The back wall of a robot's head has to close the box and let its wiring out. Heights are from the head's lower edge, widths from its middle.

The side walls' inner faces are 91 mm apart, with slots 9.96 x 2.7 mm centred at heights 8.5 and 50. The floor butts against the front of this wall with its underside at 3.5. From it two tongues, 18 x 2.5 mm, continue rearward at ±22. The lid's two tabs, 10.5 mm wide, come to rest at ±25 with their underside at 58.75, and the head's top edge is at 60.

A 4 mm wide, 0.3 mm thick tape on the middle line ties the lid to this wall and stops it when it is thrown open. A controller plate hangs behind on M3 screws at ±41, height 42. Seven leads leave at height 41, spread up to 21 mm each side of the middle. 600 units a year.

I make this wall from 2.5 mm MDF by laser, like any flat panel with openings at this volume. It measures 91 by 56.5 mm, from the floor's underside to the head's top.

Two 10 mm tabs on each side enter the side walls' 9.96 mm slots and grip for gluing. At the bottom, notches 18.2 mm wide and 2.7 mm high let the floor's tongues through.

The lid rests in two notches in the top edge, 12 mm wide for 10.5 mm tabs. They are 1.25 mm deep, which puts the seat at 58.75.

The leads share one window, 46 x 9 mm, with 3 mm corners so that no wire bears on a sharp one. It ends 16 mm short of the controller plate's screw holes, so the wood round those stays whole.

For the tape there is a slot of 5 x 2 mm at height 54. It leaves a web 5 mm high below the top edge, which the tape loops round.

CAD program (FreeCAD, mm):

```python
"""Head rear."""

import FreeCAD as App
import Part
from FreeCAD import Vector

T = 2.5  # MDF sheet
PLAY = 0.2  # of a sheet, a nut or a screwed tab in its slot
SLOT = T + PLAY
LEAD_IN = 0.4  # chamfer on a tab's corners
M3_CLEAR = 3.2
HEAD_W = 96
HEAD_H = 60
INNER_X = HEAD_W / 2 - T
FLOOR_Z = 3.5
REAR_TAB, REAR_TABS_Z = 10, (FLOOR_Z + 5, 50)
REAR_WINDOW, REAR_WINDOW_Z = (46, 9), 41  # the head's leads leave through it
LID_TAB = 10.5
LID_TAB_X = 25
STAY_SLOT = (5, 2)
STAY_Z = 54
PACK_SCREW_X = 41
PACK_SCREW_Z = 42
TONGUE_X = 22
TONGUE_W = 18


def tab(length, turn, x, y, reach=T):
    """A tab with lead-in corners, standing on (x, y); turn 0 points it toward +y."""
    half = length / 2
    points = [(-half, 0), (half, 0), (half, reach - LEAD_IN), (half - LEAD_IN, reach), (LEAD_IN - half, reach), (-half, reach - LEAD_IN)]
    outline = Part.makePolygon([Vector(px, py, 0) for px, py in points + points[:1]])
    solid = Part.Face(outline).extrude(Vector(0, 0, T))
    solid.Placement = App.Placement(Vector(x, y, 0), App.Rotation(Vector(0, 0, 1), turn))
    return solid


def block(width, height, x, y):
    """A block of the sheet's thickness, centred on (x, y)."""
    return Part.makeBox(width, height, T, Vector(x - width / 2, y - height / 2, 0))


def hole(diameter, x, y):
    return Part.makeCylinder(diameter / 2, T, Vector(x, y, 0))


rear = block(2 * INNER_X, HEAD_H - FLOOR_Z, 0, (FLOOR_Z + HEAD_H) / 2)
tabs = []
for x, turn in ((-INNER_X, 90), (INNER_X, -90)):
    for z in REAR_TABS_Z:
        tabs.append(tab(REAR_TAB, turn, x, z))
rear = rear.multiFuse(tabs).removeSplitter()

cuts = []
for side in (-1, 1):
    cuts.append(block(LID_TAB + 1.5, T, side * LID_TAB_X, HEAD_H))  # the lid rests here
    cuts.append(block(TONGUE_W + PLAY, 2 * SLOT, side * TONGUE_X, FLOOR_Z))
    cuts.append(hole(M3_CLEAR, side * PACK_SCREW_X, PACK_SCREW_Z))
window = block(*REAR_WINDOW, 0, REAR_WINDOW_Z)
upright = [e for e in window.Edges if e.BoundBox.ZLength > T / 2]
cuts.append(window.makeFillet(3, upright))
cuts.append(block(*STAY_SLOT, 0, STAY_Z))
for c in cuts:
    rear = rear.cut(c)

result = rear.removeSplitter()
Part.show(result)
```
